The lower half of a swivelling roller fork is yours. Origin: pivot axis and the part's underside; y points to the load roller.

The track's floor is 1.2 mm below, and at least 1.5 mm must stay clear. The pivot pin comes from above with a 7.95 mm shank that shoulders on this part and a 6 mm tail that is riveted here. Round it, a 15 mm bush flange presses down with up to 500 N. The pin also pulls sideways with 840 N at worst.

The upper half sends down a steel tab, 14 mm wide, whose far face is at y = 19 mm. Both halves must become one rigid piece. An axle with a 6 mm tail crosses them 11.8 mm up; its roller begins at y = 30.5 mm. A fixed stop catches the joined fork 22.4 mm from the pivot, 12.5 mm up; its lug lies beyond 37 mm. 30,000 a year, in road water.

Nothing may stand proud underneath, so the pivot hole is countersunk from below: 6 mm opening to 8.4 mm, 1.2 mm deep. The pin's tail fills it flush and takes nothing from the 2.2 mm over the floor. In the remaining 1.8 mm of straight hole, 840 N presses at 840 / (6 × 1.8) = 78 MPa.

With the axle 11.8 mm up, the part would miss the 1.5 mm that must stay clear, by 0.3 mm. So the axle's hole is 1 mm lower in both tabs, 10.8 mm up. The fork and its arm ride 1 mm higher, 1.2 + 1 = 2.2 mm over the floor, and the arm's bracket on the door is set 1 mm higher to match.

The part is a 3 mm pressing of S355 in cold-forming quality: a V with a round nose at the pivot and one tab bent up at an inside radius of 1.5 mm. The upper half's tab ends 6 mm below the axle's centre, 10.8 − 6 = 4.8 mm up. A 2.5 mm radius would run up to 3 + 2.5 = 5.5 mm and foul that tab's square edge by 0.1 mm, so the tabs couldn't lie flat; at 1.5 mm the bend ends 4.5 mm up, 0.3 mm below the edge. S355MC, the cold-forming quality, may be bent to half its thickness at 3 mm, which is this radius. The tab lies against the upper half's tab and is welded to it. At 19 mm it is 5 mm wider, so each fillet has a 2.5 mm land. It rises 6 mm past the axle's centre, and the axle's hole is drilled through both tabs once they are joined.

The back edge slopes in from the wings to the tab's root, behind the start of the bend, so the bend runs out freely. The wings stay within 34 mm of the pivot, short of the lug; the tab's side edge meets the stop, 22.4 mm from the pivot. Black paint covers the welded fork.

The part in CadQuery (millimetres):

```python
"""Lower plate."""

from math import radians, sqrt, tan
import cadquery as cq

ARM_T = 7
SHEET_T, BEND_R = 3, 1.5  # both plates' sheet; this plate's bend, which ends below the upper half's tab
CORNER_R = 1.5
TAIL_D = 6  # riveted tails of pivot pin and axle
SINK = 1.2  # the pivot pin is riveted flush into a countersink, clear of the track
PIVOT_D = 8
BUSH_D = 10
END_PLAY = 0.3
SPACER_H = 7
RIM_H = 1.5
FLANGE_T = (BUSH_D - PIVOT_D) / 2
FORK_GAP = RIM_H + ARM_T + SPACER_H + 2 * FLANGE_T + END_PLAY
FLANK, APEX_Y, NOSE_R = 35, -22.5, 17.5  # the V of both plates
LOW_TAB_W = 19
LAP_Y = 19
AXLE_DROP, TAB_END = 13, 6  # axle below the top face; each tab's end beyond the axle
WING_X = 26.5
WING_Y, WING_ROOT_Y = 21, 14  # back edge of the lower plate
LOW_BEND_Y = LAP_Y - BEND_R
TYRE_D = 26
AXLE_Z = TYRE_D / 2
TOP_Z = AXLE_Z + AXLE_DROP
LOW_Z = TOP_Z - FORK_GAP - 2 * SHEET_T


def bent_tab(width, height):
    """A tab that leaves a sheet on z = 0 along +y and bends up to z = height."""
    outer = BEND_R + SHEET_T
    s = sqrt(0.5)
    return (
        cq.Workplane("YZ")
        .moveTo(0, 0)
        .threePointArc((outer * s, outer - outer * s), (outer, outer))
        .lineTo(outer, height)
        .lineTo(BEND_R, height)
        .lineTo(BEND_R, outer)
        .threePointArc((BEND_R * s, outer - BEND_R * s), (0, SHEET_T))
        .close()
        .extrude(width / 2, both=True)
        .edges("|Y and >Z")
        .fillet(CORNER_R)
    )


def vee(half_width, back):
    """A carriage plate's outline: apex, two flanks, and the corners of its back, given for the right half."""
    half = [(half_width, APEX_Y + half_width / tan(radians(FLANK))), *back]
    return [(0, APEX_Y), *half, *[(-x, y) for x, y in reversed(half)]]


edge = LOW_TAB_W / 2
outline = vee(WING_X, [(WING_X, WING_Y), (edge, WING_ROOT_Y), (edge, LOW_BEND_Y)])
wing_roots = cq.selectors.BoxSelector(
    (-LOW_TAB_W, WING_ROOT_Y - 1, 0), (LOW_TAB_W, WING_ROOT_Y + 1, SHEET_T)
)

plate = (
    cq.Workplane("XY")
    .polyline(outline)
    .close()
    .extrude(SHEET_T)
    .edges("|Z")
    .edges(wing_roots)
    .fillet(CORNER_R)
    .edges("|Z and (<X or >X)")
    .fillet(CORNER_R)
    .edges("|Z and <Y")
    .fillet(NOSE_R)
)

tab = bent_tab(LOW_TAB_W, AXLE_Z - LOW_Z + TAB_END)
plate = plate.union(tab.translate((0, LOW_BEND_Y, 0)))

result = (
    plate.faces("<Z")
    .workplane(origin=(0, 0, 0))
    .cskHole(TAIL_D, TAIL_D + 2 * SINK, 90)
    .faces(">Y")
    .workplane(origin=(0, LAP_Y, AXLE_Z - LOW_Z))
    .hole(TAIL_D)
)
```
